At its upper end, a five-metre cleaning head hangs on a hinge pin. We need the pair of arms between the head's end plate and that pin.

Take the end plate's outer face and the plane of the roller axes as datum. The pin's axis is 129.5 mm out from the face and 30 mm above the plane. The end plate is 12 mm aluminium. Behind it, from 5 mm below the plane to 175 mm above, is the box tube that carries the head, 120 mm wide with 6 mm walls; the arms are welded to the plate in front of it. They stand 28 to 40 mm to each side of the middle. Each takes a pressed-in bush of 28 mm outside diameter and 10 mm length, with a flange on the outside.

The pin can load the pair with 6 kN, in any direction in the arms' plane. Outdoors, dusty. 80 a year.

The arm is a flat bracket, so I laser-cut it from 12 mm 6061-T6, which welds to the aluminium end plate and gives the 10 mm bush its full length. A laser can't hold the bush's press fit in this plate, and welding shifts the arms a little. So the laser cuts the bores to 26 mm, and once both arms are welded on, they are bored in line to 28 H7, the size drawn.

The root runs from 5 to 175 mm above the roller plane, in front of the tube and 14 mm inside its side walls, so the end plate has to carry the force only over that short way. From there the edges run as tangents to a round end of 32 mm radius about the pin.

Each arm takes 3 kN, in the worst direction with a lever of 143 mm about the root's middle. Across the 170 mm root that is 3,000 × 143 / 57,800 = 7.4 MPa, low enough to allow for the softening beside the weld. Beside the 28 mm bore, 18 mm of metal remains on each side, which makes 3,000 / (2 × 18 × 12) = 7 MPa. Both arms are the same piece.

The model, in CadQuery:

```python
"""Upper brush ear."""

import math
import cadquery as cq


def sin(a):
    return math.sin(math.radians(a))


def cos(a):
    return math.cos(math.radians(a))


def heading(dx, dy):
    return math.degrees(math.atan2(dy, dx))


def polar(r, a):
    return r * cos(a), r * sin(a)


SPINE = (180, 120, 6, 7)
SHORT_RAIL_X = -2545
HINGE, HINGE_OFFSET, RAIL_LEAN = (2662, 2513), 94, 4.3
PIVOT_OUT = 107
PIVOT_BUSH_D = 28
EAR_R = 32
EAR_T = 12
LOWER_PIVOT_Z, UPPER_PIVOT_Z = 1785, 1630
TILT = 27.8
ROLLER_L = 4900
LOWER_PIVOT = (-230, 190)
END_GAP, END_T, SPINE_TOP = 45, 12, 175
ON_BRUSH = (
    cq.Location((SHORT_RAIL_X + PIVOT_OUT, 0, LOWER_PIVOT_Z))
    * cq.Location((0, 0, 0), (0, 1, 0), -TILT)
    * cq.Location((-LOWER_PIVOT[0], 0, -LOWER_PIVOT[1]))
)
ON_TALL_RAIL = (
    cq.Location((HINGE[0], 0, HINGE[1]))
    * cq.Location((0, 0, 0), (0, 1, 0), -RAIL_LEAN)
    * cq.Location((0, 0, 0), (0, 0, 1), 180)
    * cq.Location((HINGE_OFFSET, 0, 0))
)
UPPER_PIVOT = (ON_BRUSH.inverse * ON_TALL_RAIL * cq.Location((PIVOT_OUT, 0, UPPER_PIVOT_Z))).toTuple()[0][::2]
SPINE_BOTTOM = SPINE_TOP - SPINE[0]


def brush_ear(reach, height):
    """From the end plate at x = 0 to the pivot's eye."""
    touch = []
    for z, s in ((SPINE_BOTTOM + 10, 1), (SPINE_TOP, -1)):
        dx, dy = -reach, z - height
        a = heading(dx, dy) + s * math.degrees(math.acos(EAR_R / math.hypot(dx, dy)))
        x, y = polar(EAR_R, a)
        touch.append((reach + x, height + y))
    return (
        cq.Workplane("XY")
        .moveTo(0, SPINE_BOTTOM + 10)
        .lineTo(*touch[0])
        .threePointArc((reach + EAR_R, height), touch[1])
        .lineTo(0, SPINE_TOP)
        .close()
        .moveTo(reach, height)
        .circle(PIVOT_BUSH_D / 2)
        .extrude(EAR_T)
    )


UPPER_EYE = (UPPER_PIVOT[0] - ROLLER_L - END_GAP - END_T, UPPER_PIVOT[1])

result = brush_ear(*UPPER_EYE)
```
